The rotor shaft of a 3,500 rpm servo motor carries these parts. Distances are from its front end.

- Bevel pinion, in the front end: shank 12.022 mm diameter, 16 mm long, then a knurled 11 mm tip, 5 mm long. At peak it brings 8 N m and 960 N, acting 6 mm ahead of the shaft.
- Lip seal for 20 mm: 3 to 10 mm.
- Bearing 6204, bore 20 mm: 14.9 to 28.9 mm, with a 20 × 1.2 mm circlip ahead of it; takes thrust both ways.
- Two magnet cores, bore 24 mm: 45.9 to 133.9 mm, with one 8 × 7 × 56 mm key in the middle.
- Bearing 6203, bore 17 mm: 149.5 to 161.5 mm.
- Brake hub, bore 14 mm: 170.9 to 185.9 mm, with a 14 × 1 mm circlip behind it, key 5 × 5 × 12 mm, 5 N m.
- Resolver rotor, bore 9.52 mm: 195.9 to 211.9 mm, under an M8 × 1 nut.

Everything behind the front bearing goes on from the rear. 3,000 a year.

One collar, 27 mm across, does two jobs: the front bearing stops against its front, the magnet cores against its back. Behind it the shaft steps down, through 24, 22.6, 17, 14 and 9.5 mm to the M8 thread, so each part slides over the seats of those that follow.

The front end is bored 12 mm for the pinion's ground shank, which centres it, then 10.7 mm for the 11 mm knurl, which cuts in 0.15 mm all round and carries torque at any angle. In an 11 mm bore it would find nothing to cut.

I check the bending at the circlip groove, a sharp notch ahead of the front bearing: 960 N × 21 mm = 20 N m. On a 19 mm section with a 12 mm bore that is about 35 MPa. Even if the notch raises it four times, to 140 MPa, tempered 42CrMo4 bears over 400 MPa in reversed bending, so bearings and fits set the sizes, not strength.

I turn it from 42CrMo4, mill the two keyways, and grind the seats between centres. For that the rear end has a centre hole of 2 mm, with a 60° mouth 4.25 mm wide; a plain end would leave the grinder nothing to carry it by. At the front the centre sits in the mouth of the pinion's bore, which is 60° too: in a 90° mouth it would ride on an edge.

The seal's track is induction-hardened, because the lip would groove soft steel. Were it as thick as the bearing's seat, 20.01 mm, the front bearing would be pressed across it and could score it. So from the front end to the circlip groove the shaft is ground to 19.96 mm, which the bearing passes without touching.

The part in CadQuery (millimetres):

```python
"""Rotor shaft: z = 0 is its front end, and its rear lies toward -z.

Places in x are those in the whole gear motor, counted from its output axis; the rear lies toward -x.
"""

import math
import cadquery as cq

AXIS_OFFSET = 40  # the motor axis passes this far above the output axis
MOTOR_FACE = -55  # x of the joint between gearbox and motor
BEARING_FIT = 0.01
LIGHT_PRESS = 0.02
TRACK_EASE = 0.04  # the seal's hardened track is this much under 20, so that the front bearing passes it without touching
LEAD_IN = 0.5
BEARINGS = {"6301": (12, 37, 12), "6203": (17, 40, 12), "6204": (20, 47, 14), "32005": (25, 47, 15)}
SHAFT_CLIPS = {14: (1, 13.4, 2.1, 3.5), 20: (1.2, 19, 2.6, 4)}  # DIN 471: thickness, groove, width, lug
KEYS = {5: (5, 3, 2.3), 6: (6, 3.5, 2.8), 8: (7, 4, 3.3)}  # DIN 6885: height, depth in the shaft, depth in the hub
HELICAL_MODULE = 1.25
HELIX = 20
HELICAL_PINION_TEETH, HELICAL_WHEEL_TEETH = 12, 56
CENTRE_DISTANCE = HELICAL_MODULE * (HELICAL_PINION_TEETH + HELICAL_WHEEL_TEETH) / 2 / math.cos(math.radians(HELIX))
LAY_AXIS = (-math.sqrt(CENTRE_DISTANCE**2 - AXIS_OFFSET**2), AXIS_OFFSET)  # the intermediate shaft
BEVEL_PINION_BACK, BEVEL_SHANK_D, BEVEL_SHANK_L = 25, 12, 16
BEVEL_KNURL_D, BEVEL_KNURL_L = 11, 5  # the ground shank centres the pinion; its knurled tip cuts into the rotor shaft at any angle
KNURL_BITE = 0.3  # the knurl's bore is this much narrower than the knurl
PLATE_T = 7
FRONT_BEARING = -20  # from the motor face
BODY_FRONT, BODY_L = MOTOR_FACE - PLATE_T, 147.5
BODY_REAR = BODY_FRONT - BODY_L
STACK_FRONT = -96
LAMINATIONS = 160
LAMINATION_T = 0.5
STACK_L = LAMINATIONS * LAMINATION_T
MAGNET_ROWS = 2
CORE_SEAT_D = 24
ROTOR_COLLAR_D = 27
CORE_KEY = (8, 56)
CORE_RIM_L = 4
ROTOR_FRONT = LAY_AXIS[0] - BEVEL_PINION_BACK
SHIELD_FLOOR = 4.5
WAVE_H = 1.9
BRAKE_FACE = BODY_REAR - SHIELD_FLOOR
BRAKE_L = 26
BRAKE_BORE = 14
BRAKE_KEY = (5, 12)
BRAKE_FLANGE = 3
BRAKE_HUB_L = 15
CARRIER_LIP = 2
RESOLVER_L = 16
RESOLVER_BORE = 9.52
RESOLVER_NUT = 8
CENTRE_D, CENTRE_MOUTH, CENTRE_L = 2, 4.25, 4.4  # centre hole in the rear end, for grinding
RESOLVER_FRONT = BRAKE_FACE - BRAKE_L - CARRIER_LIP


def slope(degrees):
    return math.tan(math.radians(degrees))


def chamfered(points):
    """An outline of (r, z) or (r, z, chamfer), with the chamfers worked in."""
    out = []
    for k, (r, z, *size) in enumerate(points):
        for near in (points[k - 1], points[(k + 1) % len(points)]) if size else ():
            share = size[0] / math.dist((r, z), near[:2])
            out.append((r + (near[0] - r) * share, z + (near[1] - z) * share))
        if not size:
            out.append((r, z))
    return out


def turned(points):
    """A turned shape about Z, from the outline of its half section."""
    return cq.Workplane("XZ").polyline(chamfered(points)).close().revolve(360, (0, 0, 0), (0, 1, 0))


def shaft_keyway(shaft_d, key, z):
    """A closed DIN 6885 keyway on the +X side of a shaft along Z."""
    return (
        cq.Workplane("YZ")
        .workplane(offset=shaft_d / 2 - KEYS[key[0]][1])
        .center(0, z)
        .slot2D(key[1], key[0], 90)
        .extrude(key[0])
    )


def seat_r(bearing):
    return (BEARINGS[bearing][0] + BEARING_FIT) / 2


FRONT_SEAT = FRONT_BEARING + BEARINGS["6204"][2]
REAR_BEARING = BODY_REAR + WAVE_H
AT_CLIP, AT_COLLAR, AT_CORE = (x - ROTOR_FRONT for x in (MOTOR_FACE + FRONT_SEAT, MOTOR_FACE + FRONT_BEARING, STACK_FRONT + CORE_RIM_L))
MAGNET_L = STACK_L / MAGNET_ROWS
CORE_L = MAGNET_L + CORE_RIM_L
AT_REAR_BEARING, AT_BRAKE, AT_RESOLVER = (x - ROTOR_FRONT for x in (REAR_BEARING + BEARINGS["6203"][2], BRAKE_FACE - BRAKE_FLANGE, RESOLVER_FRONT))
AT_NUT = AT_RESOLVER - RESOLVER_L + 2.5  # the thread runs out inside the resolver
ROTOR_END, SHANK_SEAT_L, SHANK_HOLE_L = AT_NUT - 8.5, BEVEL_SHANK_L + 0.5, BEVEL_SHANK_L + BEVEL_KNURL_L + 2
TRACK_R, AT_STEP = (BEARINGS["6204"][0] - TRACK_EASE) / 2, AT_CLIP + 0.5  # the step from track to bearing seat falls in the circlip's groove
ROTOR_FRONT_HALF = [(TRACK_R, 0, 0.8), (TRACK_R, AT_STEP), (seat_r("6204"), AT_STEP), (seat_r("6204"), AT_COLLAR), (ROTOR_COLLAR_D / 2, AT_COLLAR, 0.3)]
ROTOR_REAR_HALF = [(ROTOR_COLLAR_D / 2, AT_CORE, 0.3), ((CORE_SEAT_D + LIGHT_PRESS) / 2, AT_CORE), ((CORE_SEAT_D + LIGHT_PRESS) / 2, AT_CORE - 2 * CORE_L, LEAD_IN), (11.3, AT_CORE - 2 * CORE_L),
                   (11.3, AT_REAR_BEARING, 0.3), (seat_r("6203"), AT_REAR_BEARING), (seat_r("6203"), AT_BRAKE, 0.3), ((BRAKE_BORE - 0.02) / 2, AT_BRAKE),
                   ((BRAKE_BORE - 0.02) / 2, AT_RESOLVER, 0.3), ((RESOLVER_BORE - 0.02) / 2, AT_RESOLVER), ((RESOLVER_BORE - 0.02) / 2, AT_NUT, 0.3),
                   (RESOLVER_NUT / 2, AT_NUT), (RESOLVER_NUT / 2, ROTOR_END, 0.7)]
ROTOR_GROOVES = [(20, AT_CLIP, AT_CLIP + SHAFT_CLIPS[20][0] + 0.1), (14, AT_BRAKE - BRAKE_HUB_L - SHAFT_CLIPS[14][0] - 0.1, AT_BRAKE - BRAKE_HUB_L)]
BRAKE_KEY_AT, CORE_KEY_AT = AT_BRAKE - BRAKE_HUB_L / 2, AT_CORE - CORE_L

shaft = turned([(0, 0), *ROTOR_FRONT_HALF, *ROTOR_REAR_HALF, (0, ROTOR_END)])
for d, z0, z1 in ROTOR_GROOVES:
    shaft = shaft.cut(cq.Workplane("XY", origin=(0, 0, z0)).circle(d).circle(SHAFT_CLIPS[d][1] / 2).extrude(z1 - z0))

# both ends open at 60 degrees, for the grinder's centres
SHANK_R, KNURL_R, CENTRE_R = BEVEL_SHANK_D / 2, (BEVEL_KNURL_D - KNURL_BITE) / 2, CENTRE_D / 2
shank_bore = turned([(0, 0), (SHANK_R + LEAD_IN, 0), (SHANK_R, -LEAD_IN / slope(30)), (SHANK_R, -SHANK_SEAT_L),
                     (KNURL_R, -SHANK_SEAT_L), (KNURL_R, -SHANK_HOLE_L), (0, -SHANK_HOLE_L)])
centre_hole = turned([(0, ROTOR_END), (CENTRE_MOUTH / 2, ROTOR_END), (CENTRE_R, ROTOR_END + (CENTRE_MOUTH / 2 - CENTRE_R) / slope(30)),
                      (CENTRE_R, ROTOR_END + CENTRE_L), (0, ROTOR_END + CENTRE_L)])

result = (
    shaft.cut(shank_bore)
    .cut(centre_hole)
    .cut(shaft_keyway(CORE_SEAT_D, CORE_KEY, CORE_KEY_AT))
    .cut(shaft_keyway(BRAKE_BORE, BRAKE_KEY, BRAKE_KEY_AT))
)
```
